Background: the shaft seal of a water pump sits just in front of its motor. When it wears, drips creep along the shaft toward the motor's front bearing. Something on the shaft has to throw them off first.

Distances are from the motor's face, toward the pump.

- The shaft is 29.36 mm across here, up to a shoulder at 16 where a sleeve begins. The steps beyond are smaller, so the part can be fitted from that end.
- The motor's pilot stands out to 4.
- The surrounding bracket has a 98 mm bore, with drain slots below.
- Speed is 1,750 rpm, in one direction.
- Drips are at 100 °C at most, as they are in open air.
- It must stay in place without any change to the shaft, and be cheap to renew with the seal. 3,000 a year.

Nothing may be cut into the shaft, so the part has to grip by itself. A flat rubber ring can, if its bore is small enough. From 20 to 100 °C NBR grows about 0.35 mm more than steel across the bore, and at speed the ring's own pull opens it by some 0.15 mm. A bore only 0.5 mm smaller than the 29.36 mm shaft would so have no grip left when hot, and the ring could slip along the shaft. The bore is therefore 27.5 mm. The shaft stretches it by 1.86 mm, or 6.8%, and leaves over 1.3 mm for the die's tolerance and the rubber's slackening with age. NBR stands water at this temperature, though 100 °C is near its limit for long exposure.

The outside is cut at 54 mm, and the stretch brings it to about 55 mm on the shaft. At 1,750 rpm the rim then moves at 5.0 m/s, and 5.0² / 0.0275 gives about 90 times gravity, enough to throw a drop outward to the bracket's wall. The 21 mm left all round lets the water fall to the slots.

At 3 mm thick the ring fits between pilot and sleeve with room on both sides. With two plain circles and no moulded lip, it is cut from sheet in one stroke of a steel-rule die.

The model, in FreeCAD:

```python
"""Slinger. x = 0 is its side toward the motor, 9 mm from the motor's face; +X points to the pump."""

import FreeCAD as App
import Part
from FreeCAD import Vector

JM_NECK_D = 29.36
SLINGER_D = 54
SLINGER_BORE = JM_NECK_D - 1.86    # stretched on the shaft, so that it still grips when hot and at speed
SLINGER_T = 3


def band(x0, x1, d0, d1):
    """A plain ring about X."""
    start = Vector(x0, 0, 0)
    axis = Vector(1, 0, 0)
    outer = Part.makeCylinder(d1 / 2, x1 - x0, start, axis)
    inner = Part.makeCylinder(d0 / 2, x1 - x0, start, axis)
    return outer.cut(inner)


slinger = band(0, SLINGER_T, SLINGER_BORE, SLINGER_D)

result = slinger
Part.show(result)
```
